A long hollow shaft takes drive from a robot's elbow to a mitre gear in its wrist. Distances run rearward from the point where the wrist's axes meet.

- Mitre gear: splined bore, module 0.6 with 56 teeth, from 27 to 42, with a 1 mm shim at each end and a ring to hold it.
- Carrying bearing 35 x 47 x 10, from 43 to 53.
- Lip seal for a 38 shaft, from 297 to 304, fitted over the rear end.
- Driving wheel: splined hub, module 0.8 with 41 teeth, from 879 to 901. The shaft must slide out of it.
- A 20 mm shaft turns inside. Its 15 x 28 x 10 bearing lies from 29 to 39, with a 26 x 4 seal behind.
- An outer tube, 41.28 inside, surrounds it from 360 to 874.
- The inner shaft's gear fills the space up to 21.3.
- 56 N m peak, 1,630 rpm.

The space between the 20 shaft and the 41.28 tube decides the section: 38 outside, 25.4 inside. Over some 840 between supports such a tube whirls near 8,000 rpm, far above 1,630.

I saw it from 42CrMo4, 878.5 long, turn both ends, cut the splines, then harden and grind. The rear spline is 34.4 over its tips, so the seal passes over it and climbs a 20° ramp onto the 38 diameter without being cut.

At the front the outside steps to 35 for the bearing and then to the mitre spline, with a groove for a snap ring. The bore opens to 26 for the inner seal and 28 for the inner bearing. The thinnest place is the inner ring's groove, 29.2 under a spline root of 32.1. Even with the full 56 N m it would see only about 27 MPa of shear, before any notch effect.

CAD program (CadQuery, mm):

```python
"""J5 shaft. z = 0 is its rear end, 901 behind the point where the wrist's axes meet, and +z runs forward to that point."""

import math
import cadquery as cq

FOREARM_LENGTH = 1100
LEAD = 0.5  # lead-in chamfer
LIP_RAMP = (2.5, 20)  # where a DIN 3760 lip climbs onto its shaft: most rise, and angle
SHIM = 1  # as drawn; each shim is picked at assembly, from 0.7 to 1.3 in steps of 0.05
TIGHT = 0.02  # interference of a bearing's ring or a pressed pin


class Spline:
    """An involute spline; its hob runs out in a neck."""

    def __init__(self, module, teeth, neck):
        self.module = module
        self.teeth = teeth
        self.neck = neck

    @property
    def tip(self):
        return round(self.module * (self.teeth + 2), 1)

    @property
    def root(self):
        return round(self.module * (self.teeth - 2.5), 1)


class Gear:
    """Teeth from z = 0 to `wide`. key: a spline."""

    def __init__(self, module, teeth, wide, key):
        self.module = module
        self.teeth = teeth
        self.wide = wide
        self.key = key


class Shaft:
    """Turned steps and grooves (d, z0, z1), splines (spline, z at the end, z at the shoulder), and ramps: the z of each shoulder that a seal's lip climbs."""

    def __init__(self, outside, inside=(), splines=(), rings=(), inner_rings=(), ramps=()):
        self.outside = outside
        self.inside = inside
        self.splines = splines
        self.rings = rings
        self.inner_rings = inner_rings
        self.ramps = ramps

    @property
    def grooves(self):
        return [*self.rings, *((spline.root - 0.1, *sorted((z, z + math.copysign(spline.neck, end - z)))) for spline, end, z in self.splines)]


J5_D = 38
J5_SPLINE = Spline(0.8, 41, 9)  # passes clear through its shaft's seal
J5_MITRE, J6_MITRE = Gear(2, 32, 15, Spline(0.6, 56, 7)), Gear(1.5, 24, 14.5, Spline(0.6, 22, 7))
J5_MITRE_AT, J6_MITRE_AT = 27, 13.5  # front face from the cones' apex
SEALS = {"J6 shaft seal": (20, 26, 4)}
SNAP_RINGS = {"SW35": (33.7, 38.3, 1.5), "SB28": (25.7, 29.2, 1.2)}  # bore, outside, thickness
SHIM_PILOT = 0.6


def stepped(steps, side=1, ramps=()):
    """The (radius, z) line of turned steps (d, z0, z1) with a lead-in on each open corner, or a lip's ramp; side is -1 in a bore."""
    line = []
    for k, (d, z0, z1) in enumerate(steps):
        for n, z, way in ((k - 1, z0, 1), (k + 1, z1, -1)):
            high = side * (d - steps[n][0]) / 2 if 0 <= n < len(steps) else 2 * LEAD
            rise = run = min(LEAD, high / 2)
            if z in ramps:
                rise = min(LIP_RAMP[0], high)
                run = round(rise / math.tan(math.radians(LIP_RAMP[1])), 1)
            line += [(d / 2 - side * rise, z), (d / 2, z + way * run)][::way] if high > 0 else [(d / 2, z)]
    return [b for a, b in zip([None, *line], line) if not a or math.dist(a, b) > 1e-6]


def turned(outside, inside, ramps=()):
    profile = stepped(outside, 1, ramps) + stepped(inside, -1)[::-1]
    return cq.Workplane("XZ").polyline(profile).close().revolve(360, (0, 0), (0, 1))


def flank(gear, r, tooth, side):
    """A point on the involute of a gear or spline that has a tooth on +x."""
    pitch = gear.module * gear.teeth / 2

    def roll(radius):
        angle = math.acos(min(pitch * math.cos(math.radians(20)) / radius, 1))
        return math.tan(angle) - angle

    angle = 2 * math.pi * tooth / gear.teeth + side * (math.pi * gear.module / (4 * pitch) + roll(pitch) - roll(r))
    return r * math.cos(angle), r * math.sin(angle)


def toothed(workplane, gear):
    """Draws the section of a hobbed gear or spline."""
    m, pitch = gear.module, gear.module * gear.teeth / 2
    root, tip = pitch - 1.25 * m, pitch + m
    start = max(pitch * math.cos(math.radians(20)), root)
    middle = (start + tip) / 2
    sketch = workplane.moveTo(*flank(gear, root, 0, -1))
    for k in range(gear.teeth):
        if k:
            sketch = sketch.lineTo(*flank(gear, root, k, -1))
        if start > root:
            sketch = sketch.lineTo(*flank(gear, start, k, -1))
        sketch = (
            sketch.threePointArc(flank(gear, middle, k, -1), flank(gear, tip, k, -1))
            .lineTo(*flank(gear, tip, k, 1))
            .threePointArc(flank(gear, middle, k, 1), flank(gear, start, k, 1))
        )
        if start > root:
            sketch = sketch.lineTo(*flank(gear, root, k, 1))
    return sketch.close()


def ring_groove(name, z, way):
    """The groove for a snap ring that bears on z."""
    bore, outside, thick = SNAP_RINGS[name]
    return (bore if name.startswith("SW") else outside, *sorted((z, z + way * (thick + 0.1))))


GEAR_X = {"J5": 183}
SHAFT_X = {"J5": GEAR_X["J5"] + 16}
J5_BEARING_AT = J5_MITRE_AT + J5_MITRE.wide + SHIM
J6_BEARING_AT = J6_MITRE_AT + J6_MITRE.wide + SHIM
J5_RING_AT = J5_MITRE_AT - SHIM
J5_END_AT = J5_RING_AT - 3.5
J5_END = FOREARM_LENGTH - J5_END_AT - SHAFT_X["J5"]
J5_NOSE, J6_IN_J5 = (FOREARM_LENGTH - at - SHAFT_X["J5"] for at in (J5_BEARING_AT, J6_BEARING_AT))
J5_NECK = J5_NOSE + SHIM_PILOT
J5_TAIL = 28
J6_SEAL_IN_J5 = J6_IN_J5 - 16
J5_SHAFT = Shaft([(J5_SPLINE.tip, 0, J5_TAIL), (J5_D, J5_TAIL, J5_NOSE - 10), (35, J5_NOSE - 10, J5_NECK), (J5_MITRE.key.tip, J5_NECK, J5_END)],
                 [(25.4, 0, J6_SEAL_IN_J5), (SEALS["J6 shaft seal"][1], J6_SEAL_IN_J5, J6_IN_J5 - 10), (28 - TIGHT, J6_IN_J5 - 10, J5_END)], [(J5_SPLINE, 0, J5_TAIL), (J5_MITRE.key, J5_END, J5_NECK)],
                 [ring_groove("SW35", J5_NOSE + J5_BEARING_AT - J5_RING_AT, 1)], [ring_groove("SB28", J6_IN_J5, 1)], ramps=[J5_TAIL])
size = J5_SHAFT

part = turned(size.outside, size.inside, size.ramps)
for d, z0, z1 in size.grooves:
    part = part.cut(cq.Workplane(origin=(0, 0, z0)).circle(d).circle(d / 2).extrude(z1 - z0))
for d, z0, z1 in size.inner_rings:
    part = part.cut(cq.Workplane(origin=(0, 0, z0)).circle(d / 2).extrude(z1 - z0))
for spline, end, shoulder_z in size.splines:
    z0, z1 = sorted((end, shoulder_z + math.copysign(1, end - shoulder_z)))
    gaps = toothed(cq.Workplane(origin=(0, 0, z0)).circle(spline.tip), spline).extrude(z1 - z0)
    part = part.cut(gaps)

result = part
```
